Water spilt in a sampling boat's drip tray must leave through the ABS floor below it without reaching the bilge. The floor is 4 mm thick with a 30 mm hole, and from its upper face the tray's underside is 16 mm up, with a ring gasket between, 40 mm outside and 26 mm inside, 5 mm thick and meant to work at 3.5 mm; from below comes a bought non-return valve with an M24 x 1.5 thread 15 mm long, whose 30 mm flange seats level with the floor's underside. The joint to the floor is permanent and often wet, carries only the gasket's push and the tightening of the valve, and 100 are needed a year.

This is a threaded sleeve that is often wet and must bond to an ABS floor. PVC does not corrode, takes adhesive and cuts easily, so it is turned from bar, tapped and parted off in one set-up.

The spigot is 29.7 mm across, which leaves 0.15 mm all round in the 30 mm hole for adhesive, and its end is chamfered to enter. It is 4 mm long, flush with the floor's underside, so the valve's flange can seat there.

Above the floor, a 40 mm collar gives the adhesive a broad face and carries the gasket over its full width. Its height follows from the gap: 16 − 3.5 = 12.5 mm.

The M24 thread runs right through. The sleeve is 16.5 mm long in all, so the valve's 15 mm of thread is held over its whole length and ends below the gasket.

The part in build123d (millimetres):

```python
"""Scupper. Bonded into the floor under the drip tray, with z = 0 at the floor's upper face; overflow runs overboard through its non-return valve"""

from build123d import *

WALL = 4
SEAM = 3.5
BEARER_H = 16
SCUPPER_D = 30
SCUPPER_FLANGE = 40
SCUPPER_THREAD = 24


def outline(points, plane=Plane.XY):
    """A polygon of (u, v) or (u, v, corner radius)."""
    with BuildSketch(plane, mode=Mode.PRIVATE) as sketch:
        Polygon(*[p[:2] for p in points], align=None)
        for u, v, radius in (p for p in points if len(p) == 3):
            fillet(sketch.vertices().sort_by_distance((u, v, 0))[0], radius)
    return sketch.sketch


def half_section(points):
    """The section of a round piece about Z, from (diameter, z)."""
    return outline([(d / 2, *rest) for d, *rest in points], Plane.XZ)


WELL_COLLAR = BEARER_H - SEAM
SCUPPER_OUTSIDE = [(SCUPPER_D - 1.3, -WALL), (SCUPPER_D - 0.3, 0.5 - WALL), (SCUPPER_D - 0.3, 0), (SCUPPER_FLANGE, 0), (SCUPPER_FLANGE, WELL_COLLAR)]

with BuildPart() as scupper:
    revolve(half_section([(SCUPPER_THREAD, -WALL), *SCUPPER_OUTSIDE, (SCUPPER_THREAD, WELL_COLLAR)]), Axis.Z)

result = scupper.part
```
